Give a benchtop plasma cleaner its visible front, 300 a year: a face on the steel front wall, in a cover 454.6 wide and 259.8 high, light because one person carries the machine. With y right of centre and z up from the base's underside, a 166 glass rim draws out at −38, 143, ringed by four M3 screws 89 away on the diagonals; M4 screws pass at ±60/±180, 249, ±216.5, 102/207 and 45, 81/205, an M4 earth stud at −190, 238, and M10 bushes at 45, 60 and 146, 113. The wall behind, 1.5 thick, carries the face on six 3.2 rivets at 0/±220.5, 10/249.3, and holds a snap-in rocker (bezel 25 × 32 at 178.5, 43), a lamp (16.5 at 178.5, 70) and a 4.5 earthing hole at −106, 55, M14 hinge guides at −128, 71/215 tilt against the face with 8 N m each, and a 28 mm knob at 146, 113 turns through four places 30° apart.

This is a flat cover sheet, backed by steel nearly everywhere, so it can be light: 1.5 mm 5052, laser cut and painted, weighs 138 cm³ × 2.7 = 0.37 kg, where steel would weigh 1.1. The steel behind takes most of the hinge guides' 8 N m.

At 454 × 259.3 it reaches down to the base's underside and hides the edge of the base sheet. One window of 38 × 60 shows rocker and lamp on the wall behind, with 6.5 clear beside the rocker and 4 below. The rocker's snaps are made for one 1.5 sheet; through panel and wall they would have to span 3.

The chamber's opening is 170, 2 clear of the rim. Four ticks, 5 long and 0.3 deep, mark the knob's places; they start 15.5 from its centre, 1.5 outside it. They are engraved before painting, so wiping can't remove them. A pressed-in stud earths the panel.

CAD program (FreeCAD, mm):

```python
"""Front panel. The front is +x; z counts from under the feet, 18 below the base's underside."""

import FreeCAD as App
import Part
from FreeCAD import Vector
from math import cos, radians, sin

X = Vector(1, 0, 0)
CLEAR = {3: 3.4, 4: 4.5}
STUD_D = 4
HEIGHT = 279
FOOT_H = 18
COVER_T = 1.2
PANEL_X = 101
SHEET_T = 1.5
FRAME_W, FRAME_TOP = 454, HEIGHT - COVER_T - 0.5
WALL_X = PANEL_X - SHEET_T  # outer face of the front wall
LAP_HOLE = 5
LAP_Y, LAP_Z, LAP_ROW, LAP_COLUMN = 216.5, 267, (-180, -60, 60, 180), (120, 225)
LAP_SCREWS = [(y, LAP_Z) for y in LAP_ROW] + [(s * LAP_Y, z) for s in (-1, 1) for z in LAP_COLUMN]
RIVETS = [(y, z) for y in (-220.5, 0, 220.5) for z in (FOOT_H + 10, FRAME_TOP - 10)]
RIVET_D = 3.2
SWITCH_Y = 178.5
RECESS_W, RECESS_H, RECESS_R, RECESS_Z = 38, 60, 4, 71
SELECTOR = (146, 131)
LEVELS, LEVEL_STEP = 4, 30  # off, low, medium, high
LEVEL_SWING = (LEVELS - 1) * LEVEL_STEP
BUSH_HOLE = 10.2
LEVEL_SKIRT_D = 28
ENGRAVED = 0.3
TICK_R, TICK_L, TICK_W = LEVEL_SKIRT_D / 2 + 4, 5, 0.4
TICK_ANGLES = [90 - LEVEL_SWING / 2 + k * LEVEL_STEP for k in range(LEVELS)]
AXIS_Y, AXIS_Z = -38, 161  # the chamber's axis
DOOR = 190
DOOR_HEEL_R = 5
HINGE_U = DOOR_HEEL_R - DOOR / 2
HINGE_V = (-72, 72)
HINGES = [(HINGE_U, v) for v in HINGE_V]
GUIDE_HOLE = 14.5
DOOR_STUD = (-152, 95)
CATCHES = [(83, v) for v in (62, -62)]
DOOR_INTERLOCK = (83, -83)
RIM_D = 166
OPENING_D = RIM_D + 4
COLLAR_SCREW_R = 89
PANEL_STUD = (-68, -88)


def polar(r, angle):
    return r * cos(radians(angle)), r * sin(radians(angle))


def on_axis(x, u=0, v=0):
    """The point at x that lies u to the right of the chamber's axis and v above it."""
    return Vector(x, AXIS_Y + u, AXIS_Z + v)


def at_x(x, spots):
    return [Vector(x, y, z) for y, z in spots]


def drill(points, way, d, depth):
    return [Part.makeCylinder(d / 2, depth, p, way) for p in points]


def rounded_plate(y, z, width, height, r):
    """A plate as thick as the sheet, centred on y and z, with rounded corners."""
    plate = Part.makeBox(SHEET_T, width, height, Vector(WALL_X, y - width / 2, z - height / 2))
    corners = [e for e in plate.Edges if e.BoundBox.XLength > SHEET_T / 2]
    return plate.makeFillet(r, corners)


COLLAR_SCREWS = [polar(COLLAR_SCREW_R, 45 + 90 * k) for k in range(4)]


def front_holes(x):
    """The holes that pass through both the front panel and the wall behind it."""
    return (
        drill([on_axis(x)], X, OPENING_D, SHEET_T)
        + drill(at_x(x, RIVETS), X, RIVET_D + 0.1, SHEET_T)
        + drill(at_x(x, LAP_SCREWS), X, LAP_HOLE, SHEET_T)
        + drill([on_axis(x, *p) for p in COLLAR_SCREWS], X, CLEAR[3], SHEET_T)
        + drill([on_axis(x, *p) for p in HINGES], X, GUIDE_HOLE, SHEET_T)
        + drill([on_axis(x, *p) for p in CATCHES], X, CLEAR[4], SHEET_T)
        + drill([Vector(x, *SELECTOR), on_axis(x, *DOOR_INTERLOCK)], X, BUSH_HOLE, SHEET_T)
    )


panel = rounded_plate(0, (FOOT_H + FRAME_TOP) / 2, FRAME_W, FRAME_TOP - FOOT_H, 1)
panel = panel.cut(rounded_plate(SWITCH_Y, RECESS_Z, RECESS_W, RECESS_H, RECESS_R))

holes = front_holes(WALL_X)
holes += drill([on_axis(WALL_X, *PANEL_STUD)], X, STUD_D, SHEET_T)
holes += drill([on_axis(WALL_X, *DOOR_STUD)], X, CLEAR[4], SHEET_T)
panel = panel.cut(holes)

# a tick for each place of the selector
centre = Vector(PANEL_X, *SELECTOR)
tick = Part.makeBox(
    ENGRAVED, TICK_L, TICK_W,
    centre + Vector(-ENGRAVED, TICK_R - TICK_L / 2, -TICK_W / 2),
)
panel = panel.cut([tick.rotated(centre, X, angle) for angle in TICK_ANGLES])

result = panel
Part.show(result)
```
